One turning part on the motor shaft must drive a vacuum pump's rotor and also cool its cylinder. Distances run forward from the motor's flange face.

- Shaft: 19 mm, 40 mm long, with a 25 mm shoulder at 0, a 6 mm key standing 2.5 mm out, and an M6 thread in its end.
- Drive: three 8 mm pins on a 43 mm circle, evenly spaced, reach back to 25 mm. Their hub ends at 45 mm; its 18 mm bore is open there, and the rotor's shaft in it ends at 50 mm, which leaves room for the head of an end screw. Each pin runs in a rubber bush 15 mm long, 14.3 mm outside, to be pressed in here.
- 2.5 N·m at 2,850 rpm.
- Air comes from the pump side and leaves through housing slots between 7 and 32 mm.
- The housing leaves a radius of 52 mm. Motor screw heads, 10 mm wide on a 100 mm circle, reach 12.5 mm.
- 1,500 a year, with little money for tooling.

Torque and air share one sand casting in A356, which keeps the weight on the shaft end low and needs only a pattern. It is milled, broached for the key and balanced.

The part is 41 mm long, 1 mm more than the shaft, so a washer under the end screw clamps it against the shoulder. Its 64 mm hub holds the bushes in 14 mm holes, 17 mm deep. Each bush passes 2.5 / (3 x 0.0215) = 39 N. The keyway lies midway between two of these holes; in line with one, only 2.2 mm of metal would remain.

Nine radial blades, 4 mm thick and 15 mm high, stand on the front of a 96 mm disc. They take air from the pump side and throw it outward to the slots. The disc clears the housing by 4 mm and the motor's screw heads by 3.5 mm. Hub, disc and blades taper by 1° toward the front, so the pattern draws cleanly.

CAD program (CadQuery, mm):

```python
"""Fan. Z runs from its front face toward the motor, whose flange face lies at Z = 41."""

from math import cos, radians, sin, sqrt
import cadquery as cq


def polar(r, angle, centre=(0, 0)):
    return centre[0] + r * cos(radians(angle)), centre[1] + r * sin(radians(angle))


DRAFT = 1  # of the sand castings
KEY_W = 6
SHAFT_D = 19
SHAFT_L = 40
PIN_R = 21.5
PINS = [polar(PIN_R, a) for a in (60, 180, 300)]
BUSH_D = 14
BUSH_L = 15
FAN_D, FAN_L, FAN_HUB_D, FAN_BOSS_D, FAN_DISC = 96, SHAFT_L + 1, 64, 34, (21, 25)  # longer than the shaft, so that the end screw clamps it
BLADES, BLADE_T, BLADE_FROM = 9, 4, 6
BUSH_LEAD = 1.2
HUB_KEYWAY = 2.8


def drafted(r, z):
    """The radius at a height, with draft away from the parting plane."""
    return r - abs(z - FAN_DISC[1]) * sin(radians(DRAFT))


def fan_casting():
    bottom, top = FAN_DISC
    body = (
        cq.Workplane("XZ")
        .polyline(
            [
                (0, 0),
                (drafted(FAN_HUB_D / 2, 0), 0),
                (drafted(FAN_HUB_D / 2, bottom), bottom),
                (drafted(FAN_D / 2, bottom), bottom),
                (FAN_D / 2, top),
                (FAN_BOSS_D / 2, top),
                (drafted(FAN_BOSS_D / 2, FAN_L), FAN_L),
                (0, FAN_L),
            ]
        )
        .close()
        .revolve(360, (0, 0, 0), (0, 1, 0))
    )
    # the roots of the hub and of the boss on the disc
    reach = FAN_HUB_D / 2 + 3
    body = body.edges(
        cq.selectors.BoxSelector((-reach, -reach, bottom - 1), (reach, reach, top + 1), boundingbox=True)
    ).fillet(3)

    x0, x1 = FAN_HUB_D / 2 - 3, FAN_D / 2 - 0.5
    outlines = (
        cq.Sketch()
        .parray((x0 + x1) / 2, 0, 360, BLADES)
        .rect(x1 - x0, BLADE_T)
        .reset()
        .vertices()
        .fillet(1.5)
    )
    blades = (
        cq.Workplane(cq.Plane(origin=(0, 0, bottom), xDir=(1, 0, 0), normal=(0, 0, -1)))
        .placeSketch(outlines)
        .extrude(bottom - BLADE_FROM, taper=DRAFT)
    )
    return body.union(blades)


bore = cq.Workplane("XY").circle(SHAFT_D / 2).extrude(FAN_L)
keyway = cq.Workplane("XY").box(SHAFT_D / 2 + HUB_KEYWAY, KEY_W, FAN_L, centered=(False, True, False))
bush_hole = (
    cq.Workplane("XZ")
    .polyline(
        [
            (0, 0),
            (BUSH_D / 2 + BUSH_LEAD / sqrt(3), 0),
            (BUSH_D / 2, BUSH_LEAD),
            (BUSH_D / 2, BUSH_L + 2),
            (0, BUSH_L + 2),
        ]
    )
    .close()
    .revolve(360, (0, 0, 0), (0, 1, 0))
)

part = fan_casting().cut(bore)
for x, y in PINS:
    part = part.cut(bush_hole.translate((x, y, 0)))
part = part.cut(keyway)

result = part
```
